On a bowl-handling carriage in a chilled store, a 25 mm gear motor drives a toothed belt to an idler 242 mm to its right, and this part holds the motor upright on the carriage's floor of 2 mm stainless steel. The motor's axis is horizontal, 44 mm above the floor and 15 mm from the floor's left edge; its face has a 7 mm pilot and two M3 holes 8.5 mm above and below the axis, the belt runs 15 mm in front of that face, and a moving arm passes 7.5 mm in front of it. The belt pulls with up to 90 N and needs at least 1.5 mm of tensioning travel; 200 a year.

A plain upright plate is enough, laser cut from 3 mm stainless steel, welded by its lower edge and passivated. It is 28 mm wide, just inside the floor's edge, and 61 mm high. Its thickness leaves 4.5 mm to the arm, so the low heads of the motor's screws pass too.

The belt pulls along the plate's width, its stiff direction. At the foot 90 N x 44 mm bends a section of 3 x 28 mm to 10 MPa, and the belt's offset adds a slight twist.

Tensioning needs no extra piece, because the motor itself slides. The pilot's window is 8.8 x 7.2 mm and the two screw slots are 3.4 mm wide, all drawn out by 1.6 mm along the belt.

CAD program (CadQuery, mm):

```python
"""Pusher plate. The motor slides on it to tension the belt.

x runs to the right along the belt, y backward from the belt to the motor, z up. The top of the carriage's floor is z = -48,
its left edge x = -167, and the motor's face y = 128.
"""

import cadquery as cq

CLEAR = {3: 3.4, 4: 4.5, 5: 5.5, 6: 6.6, 8: 9}
BELT_TAKE_UP = 1.6
SMALL_MOTOR, SMALL_HOLES = (25, 60, 7, 4, 16), [(-17 / 2, 0), (17 / 2, 0)]  # body, length, pilot, shaft, shaft length
BLOCK = {15: (59, 32, 16, 25, 25), 12: (45, 27, 13, 20, 20), 9: (29, 20, 10, 10, 15)}  # length, width, height, holes along, holes across
FIXED_TOP = -63
SLED_T = 2
SLED_BOTTOM = FIXED_TOP + BLOCK[12][2]
SLED_FLOOR = SLED_BOTTOM + SLED_T
PLATE_T = 3
PUSH_WHEELS = (-152, 90)
PUSH_BELT_Z = -4
PUSH_PLATE_Y = 125

plate = cq.Workplane("XY", origin=(PUSH_WHEELS[0], PUSH_PLATE_Y, SLED_FLOOR)).box(
    28, PLATE_T, PUSH_BELT_Z + 17 - SLED_FLOOR, centered=(True, False, False)
)

window = (
    cq.Sketch()
    .rect(SMALL_MOTOR[2] + 0.2 + BELT_TAKE_UP, SMALL_MOTOR[2] + 0.2)
    .vertices()
    .fillet(3.5)
)
motor_face = cq.Workplane("XZ", origin=(PUSH_WHEELS[0], PUSH_PLATE_Y, PUSH_BELT_Z))
pilot = motor_face.placeSketch(window).extrude(-PLATE_T)

# Holes drawn out along x.
slots = (
    cq.Workplane("XZ", origin=(PUSH_WHEELS[0], PUSH_PLATE_Y, PUSH_BELT_Z))
    .pushPoints([(0, up) for up, _ in SMALL_HOLES])
    .slot2D(BELT_TAKE_UP + CLEAR[3], CLEAR[3])
    .extrude(-PLATE_T)
)

result = plate.cut(pilot).cut(slots)
```
